Datum: base's rear edge x = 0, centre line y = 0, plate's underside z = 0.
- Closes the underside of a toy microscope's base, carries its slide drawer and keeps that shut until pulled.
- Base: opening 136 x 88 mm from x = 2, side walls leaning in 10°. A doorway 44 mm wide runs through the front wall to x = 140.
- Four bosses at x = 26 and 114, y = ±33 end at z = 12.5, with 2.1 mm holes 8.5 mm deep.
- Drawer: 43 mm wide, underside at z = 2.1, rear face at x = 44 when shut; slides 78 mm forward. Its 1.6 mm floor has a window, 4 mm along x and 11.5 mm across, centred at x = 53 when shut.
- Four stick-on feet, 10 mm across and 2 mm high, hold the underside 1.5 mm off the table.
- Load: a 0.4 kg product and a 20 N push. Indoors.
- 100,000 a year.

A flat ABS moulding, 1.6 mm thick, does all of this in one piece. An apron 43.4 mm wide fills the doorway's sill.

The bosses end well above the plate, so four cups rise to meet them. A 2.6 x 8 tapping screw sits inside each, passes the 1.6 mm floor and bites 6.4 mm. Without cups the screws would have to be some 11 mm longer.

Two rails, 0.5 mm high, lift the drawer to z = 2.1, so it rubs on narrow strips. The catch is a tongue cut free on three sides, 10 mm wide, with a sloped bump 19 mm from its root. The bump stands 1.1 mm into the drawer's window. Pressed flat, the tongue strains 1.5 x 1.6 x 1.1/19² = 0.7%, which ABS takes repeatedly.

The feet sit in recesses 0.5 mm deep near the corners, which sets the 1.5 mm of ground clearance and keeps them from creeping sideways.

The model, in CadQuery:

```python
"""Base plate."""

from math import radians, tan
import cadquery as cq

WALL = 2
CLEAR = 2.9
BOSS = 5.6
BASE_L = 140
BASE_W = 92
CHANNEL_X = 44
CHANNEL_W = 44
CATCH_X, TONGUE_L, TONGUE_W, BUMP_L, BUMP_H = CHANNEL_X + 9, 19, 10, 5, 1.6  # sprung bump that keeps the drawer shut
PLATE_T, CUP_H = 1.6, 12.5  # base plate
PLATE_SCREWS = [(x, y) for x in (26, 114) for y in (-33, 33)]
FEET = [(x, y) for x in (8.2, 131) for y in (-36, 36)]
DRAWER_Z = 2.1


def post(d, z0, z1, draft):
    """A round post or pin, d across at z0, that narrows toward z1 by its draft."""
    return (
        cq.Workplane("XZ")
        .polyline([(0, z0), (d / 2, z0), (d / 2 - abs(z1 - z0) * tan(radians(draft)), z1), (0, z1)])
        .close()
        .revolve(360, (0, 0, 0), (0, 1, 0))
    )


part = (
    cq.Workplane("XY")
    .box(BASE_L - 2 * WALL - 0.8, BASE_W - 2 * WALL - 1.2, PLATE_T, centered=(True, True, False))
    .edges("|Z")
    .fillet(1.5)
    .translate((BASE_L / 2, 0, 0))
)
part = part.union(
    cq.Workplane("XY", origin=(BASE_L - 5, 0, 0)).rect(9.6, CHANNEL_W - 0.6).extrude(PLATE_T)
)

# drawer rails
part = part.union(
    cq.Workplane("XY", origin=((CHANNEL_X + BASE_L) / 2, 0, PLATE_T))
    .pushPoints([(0, -16), (0, 16)])
    .rect(BASE_L - CHANNEL_X - 2, 2)
    .extrude(DRAWER_Z - PLATE_T)
)

tongue = TONGUE_L + BUMP_L / 2
tongue_root = cq.Workplane("XY", origin=(CATCH_X - TONGUE_L, 0, 0))
part = part.cut(tongue_root.box(tongue + 1.5, TONGUE_W + 3, PLATE_T, centered=(False, True, False)))
part = part.union(tongue_root.box(tongue, TONGUE_W, PLATE_T, centered=(False, True, False)))

bump_run = BUMP_H / tan(radians(38))
part = part.union(
    cq.Workplane("XZ", origin=(CATCH_X, 0, PLATE_T))
    .polyline([
        (-BUMP_L / 2, 0),
        (BUMP_L / 2, 0),
        (BUMP_L / 2 - bump_run, BUMP_H),
        (-BUMP_L / 2 + bump_run, BUMP_H),
    ])
    .close()
    .extrude(TONGUE_W / 2, both=True)
)

for x, y in PLATE_SCREWS:
    part = part.union(post(8.8, PLATE_T, CUP_H, 1).translate((x, y, 0)))
    part = part.cut(post(BOSS, 0, CUP_H - PLATE_T, 1).translate((x, y, 0)))
part = part.cut(cq.Workplane("XY").pushPoints(PLATE_SCREWS).circle(CLEAR / 2).extrude(CUP_H))
part = part.cut(cq.Workplane("XY").pushPoints(FEET).circle(10.4 / 2).extrude(0.5))

result = part
```
